- Holds the loose edge of a black cloth that hides a small display stand, so that the edge doesn't swing into view.
- The stand's iron base has a groove in its top face for this part: 11 mm long overall, 1.5 mm wide, 0.6 mm deep, with round ends. The part stays there for good.
- Measured from one end of the groove and from the top face, the cloth's edge is to be held 1 to 3.5 mm beyond that end and about 4.6 mm up. The cloth is felt, 1 mm thick, and stands nearly upright.
- A mast carries the cloth's weight. This part only resists a light tug.
- The cloth must come out and go back by hand, without tools.
- Indoors; 10 a year.

One piece of wire can be foot, spring and jaws at once. I use 1 mm stainless 304, which lies in the 1.5 mm groove with room for adhesive and doesn't stain the felt with rust.

The straight foot is 7 mm long. At one end a short post rises and turns outward. At the other, the wire makes a half turn of 3.5 mm radius and comes back above the foot, so its long free arm is the spring. The post leans 19 degrees, which puts the two tips side by side instead of one on the other. They overlap by about 2.6 mm.

Between them is a gap of about 0.7 mm. Felt of 1 mm is therefore nipped by some 0.3 mm, enough for a light tug and easy to pull out by hand. Bending needs no tool of its own, and tumbling takes the burrs off the cut ends that touch the cloth.

The part in CadQuery (millimetres):

```python
"""Drape clip. A wire spring whose two ends pinch the drape's edge.
The foot's centreline is on z = 0; the base's top face is at z = 0.1, and the groove's end by the post at x = 0.3."""

import math
import cadquery as cq

PIN_WIRE = 1.0
PIN_LEAN = 19
PIN_POST = [("feed", 3), ("bend", 90, 1.2), ("feed", 2.8), ("bend", -90, 1.2)]
PIN_LOOP = [("feed", 7), ("bend", -180, 3.5), ("feed", 0.5), ("bend", -45, 3.5), ("feed", 0.8), ("bend", 45, 3), ("feed", 6.3)]


def bent_path(steps, plane, start, way):
    """Feeds and bends in the plane; a positive bend turns from the plane's x toward its y."""
    wire = cq.Workplane(plane).moveTo(*start)
    for kind, size, *radius in steps:
        if kind == "feed":
            wire = wire.polarLine(size, way)
        else:
            chord = 2 * radius[0] * math.sin(math.radians(abs(size) / 2))
            angle = math.radians(way + size / 2)
            wire = wire.tangentArcPoint((chord * math.cos(angle), chord * math.sin(angle)))
            way += size
    return wire.wire().val()


(_, tip), (_, _, r), (_, rise), _ = PIN_POST
lean = math.radians(PIN_LEAN)
post_plane = cq.Plane(origin=(0, 0, 0), xDir=(1, 0, 0), normal=(0, -math.cos(lean), -math.sin(lean)))
post_tip = (tip + r, rise + 2 * r)


def drape_clip_path():
    """From the tip of the leaning post, along the foot on the x axis and over the loop to the other tip."""
    post = bent_path(PIN_POST, post_plane, post_tip, 180)
    loop = bent_path(PIN_LOOP, "XZ", (-r, 0), 180)
    return cq.Wire.assembleEdges([*post.Edges(), *loop.Edges()])


path = drape_clip_path()
d = PIN_WIRE

result = (
    cq.Workplane("YZ", origin=post_plane.toWorldCoords(post_tip).toTuple())
    .circle(d / 2)
    .sweep(cq.Workplane(obj=path))
)
```
